- Lower pivot of a panning camera housing; the housing's cable passes through it.
- Datum: the housing's centre; distances run outward along the pan axis.
- Housing: M7 x 0.75 thread from 12.4 to 16.8, then an 8 mm bore to 20, with an O-ring at 18.3.
- Fork: 8.2 mm bore from 20.5, with an O-ring at 22.2. Both rings seal on an 8 mm shaft.
- Flanged ball bearing, 8 x 12 x 2.5, in the fork from 24.3 to 26.8. This pivot must hold its inner ring from outside.
- Cable tray outward of the bearing: 13 mm hole, floor at 29.3.
- Cable: 1.4 mm, with a slim plug, 2.2 x 2.4 mm seen endwise, in a slit sleeve 3 mm inside and 4 mm outside.
- Load: about 10 N across, from the housing's weight in a knock. Pan 135° each way.
- Water to 10 m at the gap between housing and fork.
- 200 a year.

With so little load, the cable decides the inside and the two O-rings the outside. A 4 mm bore runs right through for the sleeve, and its outer mouth is chamfered 1 mm so the moving cable meets no edge. The plug is 3.3 mm across its corners, so it goes through the bare bore, and the slit sleeve follows.

I turn it from 304, as the gap between housing and fork is wet. The journal is 7.97 mm where the rings run, and a full 8 mm only under the bearing, so the inner ring grips there and slides freely until then. A 0.3 mm chamfer leads the shaft through the rings.

The M7 thread screws into the housing until the journal's end meets the step at 16.8 mm. That fixes the length without measuring. Nothing in the shape locks it there, though, and the fork's O-ring and the bearing drag on it both ways as the camera pans, which can unscrew it. So the thread is set with medium threadlocker, which holds against that drag and still lets go to a spanner. A drop is enough, and it goes into the housing's thread on a thin needle: on the pivot's own thread it would smear both O-rings on the way in. An undercut of 5.9 mm ends the thread and leaves 0.95 mm of wall, enough for 10 N.

A 9.2 mm shoulder presses on the inner ring alone. Beyond it, a 12 mm head has two flats 10 mm apart for a spanner and ends at 28.6 mm, short of the tray's floor.

The model, in build123d:

```python
"""Trunnion. The lower trunnion, hollow for the lens housing's leads. Its thread is set with medium threadlocker."""

from build123d import *

SIDES = (-1, 1)  # right, left
LOW = (Align.CENTER, Align.CENTER, Align.MIN)
GUARD_SEAT = 26
PAN_BEARING = (8, 12, 2.5)
PAN_FLANGE = (13.2, 0.6)
PAN_SHIM = (18, 0.2)
TRUNNION_SEAT = 16.8
TRUNNION_THREAD = 7
TRUNNION_BORE = 4
OPENING = (57, 24.8)


def half_section(*points):
    """The face that a turned shape is revolved from: corners (diameter, z); a third number chamfers that corner."""
    places, outline = [Vector(p[0] / 2, 0, p[1]) for p in points], []
    for k, (point, here) in enumerate(zip(points, places)):
        near = (places[k - 1], places[(k + 1) % len(places)])
        outline += [here + (other - here).normalized() * point[2] for other in near] if len(point) > 2 else [here]
    return Face(Wire.make_polygon(outline))


TRUNNION_END = OPENING[1] / 2
TRUNNION_HEAD = GUARD_SEAT + 2.6
TRUNNION_D = PAN_BEARING[0] - 0.03
PAN_SHOULDERS = (GUARD_SEAT + PAN_FLANGE[1], GUARD_SEAT + PAN_FLANGE[1] + PAN_SHIM[1])  # upper, lower


def journal(start, shoulder):
    """The corners of a trunnion from its lead-in, past the seals and the bearing, to the shoulder."""
    seat = shoulder - PAN_BEARING[2]
    return [(TRUNNION_D, start, 0.3), (TRUNNION_D, seat - 0.3), (PAN_BEARING[0], seat), (PAN_BEARING[0], shoulder), (9.2, shoulder)]


end, head, under = TRUNNION_END, TRUNNION_HEAD, PAN_SHOULDERS[1] + 0.3
with BuildPart() as p:
    revolve(half_section((TRUNNION_BORE, end), (TRUNNION_THREAD, end, 0.5), (TRUNNION_THREAD, TRUNNION_SEAT - 1.5), (5.9, TRUNNION_SEAT - 1.5), (5.9, TRUNNION_SEAT), *journal(TRUNNION_SEAT, PAN_SHOULDERS[1]),
                         (9.2, under), (12, under), (12, head), (TRUNNION_BORE, head, 1)), Axis.Z)
    with Locations([(0, s * 6, GUARD_SEAT) for s in SIDES]):
        Box(12, 2, head, align=LOW, mode=Mode.SUBTRACT)

result = p.part
```
